Safety scanners stand at the leg tips of a driverless warehouse truck, where they could be scraped. Each needs a part that carries and shields it. Datum: x ahead from the leg's end plate, y outward from the truck's middle, z from the ground, in mm.

- Scanner: 95 high, with a round front of radius 40 about x = 54, y = 612. Its back, toward the leg, is square and 80 wide; the rounded corners reach 53 from the axis, one dead astern to x = 1, one inward to y = 559. It is held by two M5 screws from below, at (34, 632) and (74, 592).
- It looks from dead astern, round the outside, to straight across the front. Only the quarter toward the leg is blind; its lead leaves the top there, 30 from the axis.
- The scanner must slide in from ahead.
- End plate: y = 430 to 603, z = 45 to 215, with M6 threads at y = 520 and 547, z = 77 and 127.
- A fork plate passes at up to y = 500.
- Needed for left and right legs, 600 a year together.

The scanner needs cover above and below but an open view over 270°, which suggests a C-shaped bracket with its back in the blind quarter.

I cut it from 4 mm S235 and bend it on the brake. The back ends at y = 600, inside the scanner's axis at 612, so the view astern along the truck stays free. Its inner edge at 508 clears the fork plate by 8 mm.

The two flanges are 106 mm apart inside, so the 95 mm scanner slides in with 11 mm above it. They follow its round front 4 mm further out and meet an obstacle first there.

Astern they don't yet shield it. Outside the back's end at y = 600 the flanges only start at x = 10, but the scanner's corner reaches x = 1: it stands out by 9 mm, and something close along the flank would hit it first when the truck drives body first. From y = 605 outward, 2 mm clear of the end plate, both flanges must run back to x = -3, 4 mm past the corner, with a notch between that tongue and the end of the bend.

Both flanges have the same screw and lead holes, and the four M6 holes are symmetrical about mid-height. The bracket can therefore be turned over for the other leg, and one blank and one bending set-up serve both.

CAD program (CadQuery, mm):

```python
"""Scanner guard, as on the left leg; z counts from its underside, 45 over the ground. Both flanges are alike, so that it is turned over for the right leg."""

import math
import cadquery as cq

CLEAR = {3: 3.4, 4: 4.5, 5: 5.5, 6: 6.6, 8: 9, 10: 11, 12: 13.5, 16: 17.5}


def grid(us, vs):
    return [(u, v) for u in us for v in vs]


def both(offset, centre=0):
    return (centre - offset, centre + offset)


HALF_WIDTH = 600
GROMMET_D = 16
SCANNER_W = 80
SCANNER_BOLTS = grid((0,), both(28))
SCANNER_GLAND = (-30, 0)
SCANNER_Y, SCANNER_OUT = 612, 54  # its axis stands outside the flank, so that it looks astern along the whole body
GUARD_Y, GUARD_R, GUARD_SLOPE, GUARD_HEIGHT, GUARD_T = 508, SCANNER_W / 2 + 4, 35, 114, 4  # its inner edge clears the fork plate, lowered and fully shifted, by 8
GUARD_BOLTS = grid((520, 547), both(25, GUARD_HEIGHT / 2))
CORNER_R = 15


def bent_channel(width, length, height, radius):
    """Block with its two long edges at the low x side rounded."""
    return (
        cq.Workplane("XY")
        .box(width, length, height, centered=False)
        .edges("|Y and <X")
        .fillet(radius)
    )


root, slope = 2 * GUARD_T + 2, math.radians(GUARD_SLOPE)
scanner_at = cq.Plane(origin=(SCANNER_OUT, SCANNER_Y, 0), xDir=(1, 1, 0), normal=(0, 0, 1))
u, y = SCANNER_OUT + GUARD_R * math.cos(slope), SCANNER_Y - GUARD_R * math.sin(slope)
end = SCANNER_Y + GUARD_R
length = HALF_WIDTH - GUARD_Y

inside = bent_channel(root - GUARD_T, length, GUARD_HEIGHT - 2 * GUARD_T, GUARD_T)
part = (
    bent_channel(root, length, GUARD_HEIGHT, 2 * GUARD_T)
    .cut(inside.translate((GUARD_T, 0, GUARD_T)))
    .translate((0, GUARD_Y, 0))
)

for z in (0, GUARD_HEIGHT - GUARD_T):
    flange = (
        cq.Workplane("XY", origin=(0, 0, z))
        .moveTo(SCANNER_OUT, end)
        .lineTo(root + CORNER_R, end)
        .tangentArcPoint((root, end - CORNER_R), relative=False)
        .lineTo(root, GUARD_Y)
        .lineTo(u - (y - GUARD_Y) * math.tan(slope), GUARD_Y)
        .lineTo(u, y)
        .threePointArc((SCANNER_OUT + GUARD_R, SCANNER_Y), (SCANNER_OUT, end))
        .close()
        .extrude(GUARD_T)
    )
    part = part.union(flange)

guard_holes = cq.Workplane("YZ").pushPoints(GUARD_BOLTS).circle(CLEAR[6] / 2).extrude(GUARD_T)
scanner_holes = cq.Workplane(scanner_at).pushPoints(SCANNER_BOLTS).circle(CLEAR[5] / 2).extrude(GUARD_HEIGHT)
gland_hole = cq.Workplane(scanner_at).pushPoints([SCANNER_GLAND]).circle(GROMMET_D / 2).extrude(GUARD_HEIGHT)

result = part.cut(guard_holes).cut(scanner_holes).cut(gland_hole)
```
